Design the fork that carries a drum microphone on its tilt pivot. Datum: the pivot axis and the middle plane of the microphone's lug.

The lug is 6 mm thick and 9.5 mm in radius, with a 0.5 mm friction washer, 18 mm across, on each side. It tilts through 148 degrees, and gets thicker beyond 12.5 mm from the pivot. An M6 x 20 hexagon bolt (head 10 mm across flats, 4 mm high) starts at the far washer. On the near side come a disc spring, 12.5 mm across and 0.8 mm high when loaded, and a knob with a neck 10 mm across and 4.7 mm long under its 17 mm head.

The base sits on a 20 mm wide arm and takes a 5/8-27 stand, or an adapter 14.2 mm long that must not stand out. The bolt pulls 600 N; the joint must hold 0.72 N m at the loosest fit. 20,000 a year.

The washers and lug make a 7.0 mm pack, and I mill the slot to 7.2 mm so that it assembles freely. Bending a cheek to close that play would eat the bolt's force. Instead the head slides in a hexagon hole through the far cheek, which stops it turning, and presses the pack onto the near cheek.

The near cheek is 3.5 mm thick at the floor of a 16 mm wide recess for spring and knob. The bolt then reaches 8.7 mm into the knob, and the knob's neck brings its head just outside the fork. The top is a 12.2 mm radius dome, inside the lug's 12.5 mm relief.

Downwards, the slot ends 10.7 mm below the pivot, clearing the lug by 1.2 mm. Then come 3.8 mm of solid metal and a 14.5 mm socket, threaded for 12.5 mm. That puts the base at 29 mm.

It is die-cast zinc with slides for slot and socket; the base is faced, the socket bored and tapped, and the fork painted. The shallow square frames on its sides do no work.

The part in CadQuery (millimetres):

```python
"""Fork."""

import math

import cadquery as cq

PANEL_DEPTH = 0.4
FORK_L, FORK_BASE_R, FORK_TOP_R, FORK_FLAT, SLOT_FLOOR = 29, 13, 12.2, 10, 10.7
FORK_PANEL, FORK_PANEL_AT, PANEL_FRAME = 11.8, 19.5, 1.3
SEAT_R, SEAT_AT, SEAT_FLOOR = 8, 4, 7  # its floor, from the middle plane
STAND_D = 15.875
STAND_CORE = 14.95
STAND_THREAD = 12.5
STAND_DEPTH = 14.5
SCREW_HOLE = 6.2
BOLT_AF = 10
FRICTION_T = 0.5
CHEEK_PLAY = 0.2
LUG_T = 6
CHEEK = LUG_T / 2 + FRICTION_T


def fork_casting():
    dome = FORK_TOP_R * math.sqrt(0.5)
    body = (
        cq.Workplane("XZ")
        .moveTo(0, -FORK_L)
        .lineTo(FORK_BASE_R, -FORK_L)
        .lineTo(FORK_TOP_R, 0)
        .threePointArc((dome, dome), (0, FORK_TOP_R))
        .close()
        .revolve(360, (0, 0, 0), (0, 1, 0))
        .faces("<Z")
        .edges()
        .fillet(0.5)
    )
    under_skin = (
        cq.Workplane("XZ")
        .polyline([(0, -FORK_L), (FORK_BASE_R - PANEL_DEPTH, -FORK_L), (FORK_TOP_R - PANEL_DEPTH, 0), (0, 0)])
        .close()
        .revolve(360, (0, 0, 0), (0, 1, 0))
    )
    panel_frames = (
        cq.Workplane("XZ", origin=(0, 0, -FORK_PANEL_AT))
        .rect(FORK_PANEL, FORK_PANEL)
        .rect(FORK_PANEL - 2 * PANEL_FRAME, FORK_PANEL - 2 * PANEL_FRAME)
        .extrude(FORK_L, both=True)
        .cut(under_skin)
    )
    recess = (  # for the knob and its disc spring
        cq.Workplane("XZ", origin=(0, -SEAT_FLOOR, FORK_TOP_R))
        .slot2D(2 * (FORK_TOP_R + SEAT_AT + SEAT_R), 2 * SEAT_R, 90)
        .extrude(FORK_BASE_R, taper=-5)
        .faces(">Y")
        .edges()
        .fillet(1)
    )
    far_flat = (
        cq.Workplane("YZ", origin=(-FORK_L, 0, 0))
        .polyline([(FORK_FLAT, 15), (FORK_FLAT, -9), (15, -14), (15, 15)])
        .close()
        .extrude(2 * FORK_L)
        .edges(cq.selectors.NearestToPointSelector((0, FORK_FLAT, -9)))
        .fillet(2)
    )
    bolt_head_af = BOLT_AF + 2 * FORK_FLAT * math.tan(math.radians(2))
    bolt_head = (  # the bolt's head slides through the far cheek, and cannot turn in it
        cq.Workplane(cq.Plane(origin=(0, 0, 0), xDir=(1, 0, 0), normal=(0, 1, 0)))
        .polygon(6, BOLT_AF / math.cos(math.pi / 6))
        .workplane(offset=FORK_FLAT)
        .polygon(6, bolt_head_af / math.cos(math.pi / 6))
        .loft(ruled=True)
    )
    screw_hole = cq.Workplane("XZ").circle(SCREW_HOLE / 2).extrude(FORK_FLAT)
    return body.cut(panel_frames).cut(recess).cut(far_flat).cut(bolt_head).cut(screw_hole)


slot = cq.Workplane(origin=(0, CHEEK_PLAY / 2, -SLOT_FLOOR)).box(
    FORK_L, 2 * CHEEK + CHEEK_PLAY, FORK_L, centered=(True, True, False)
)
stand = (
    cq.Workplane(origin=(0, 0, -FORK_L))
    .circle(STAND_CORE / 2)
    .extrude(STAND_DEPTH)
    .union(cq.Workplane(origin=(0, 0, -FORK_L)).circle(STAND_D / 2).extrude(STAND_THREAD))
)

result = fork_casting().cut(slot).cut(stand)
```
